Two mitre gears turn the drive of a bag conveyor from an upright shaft to a level one. They need a housing on the back of the conveyor's bed. Take the point where the level axis leaves the bed's outer face as zero.

- The axes cross 38 mm behind zero.
- Each gear is 32 mm across, and its back is 24 mm from the crossing. One gear faces the bed, the other sits above the crossing.
- The upright shaft runs in two flanged plastic bearings, which seat 30 mm above and below the crossing. Each has a 20 mm spigot, a 38 mm flange and three 3.4 mm holes on a 29 mm circle.
- The bed has a 20 mm opening for the level shaft, with three M4 screws coming through on a 36 mm circle, one at the top.
- Tooth force is about 230 N. The gears are greased and must be reachable for setting.
- 1,500 a year.

The two bearing seats are 60 mm apart and parallel, and the bed's face is square to both. Stock 60 x 60 x 5 aluminium tube has all three faces already, so a 40 mm length, sawn, drilled, tapped and painted, makes the housing. A casting would need a pattern and the same three faces machined.

The tube lies on its side with its open ends left and right. The 50 mm openings let the 32 mm gears in and give a hex key access to their set screws; standard tube plugs can close them afterwards. At 40 mm long it covers the 38 mm bearing flanges and leaves 4 mm beside the gears.

Top and bottom have 20 mm bores in line, 38 mm from the bed, which centre the bearings' spigots, with three M3 threads round each. The front has a 20 mm hole and three M4 threads. The 5 mm wall gives an M4 seven turns, so no nuts are needed inside.

CAD program (FreeCAD, mm):

```python
"""Bevel box."""

import math

import FreeCAD as App
import Part
from FreeCAD import Vector

HUB = 20
BED_Y = 58
BED_W = 152
UPRIGHT_Y = 172
SHAFT_HOLE = 20
MIDDLE_PCD = 36
BOX = 60
BOX_T = 5
BOX_L = 40
CAP_PCD = 29

BOX_Y = UPRIGHT_Y - BED_Y - BED_W / 2  # from the bed's cheek to the upright shaft

inside = BOX - 2 * BOX_T
box = Part.makeBox(BOX_L, BOX, BOX, Vector(-BOX_L / 2, 0, -BOX / 2)).cut(
    Part.makeBox(BOX_L, inside, inside, Vector(-BOX_L / 2, BOX_T, -inside / 2))
)

bores = [Part.makeCylinder(HUB / 2, BOX, Vector(0, BOX_Y, -BOX / 2))]
for angle in (30, 150, 270):
    a = math.radians(angle)
    x = CAP_PCD / 2 * math.cos(a)
    y = BOX_Y + CAP_PCD / 2 * math.sin(a)
    bores.append(Part.makeCylinder(3 / 2, BOX, Vector(x, y, -BOX / 2)))

face_holes = [Part.makeCylinder(SHAFT_HOLE / 2, BOX_T, Vector(0, 0, 0), Vector(0, 1, 0))]
for angle in (90, 210, 330):
    a = math.radians(angle)
    x = MIDDLE_PCD / 2 * math.cos(a)
    z = MIDDLE_PCD / 2 * math.sin(a)
    face_holes.append(Part.makeCylinder(4 / 2, BOX_T, Vector(x, 0, z), Vector(0, 1, 0)))

result = box.cut(bores + face_holes).removeSplitter()
Part.show(result)
```
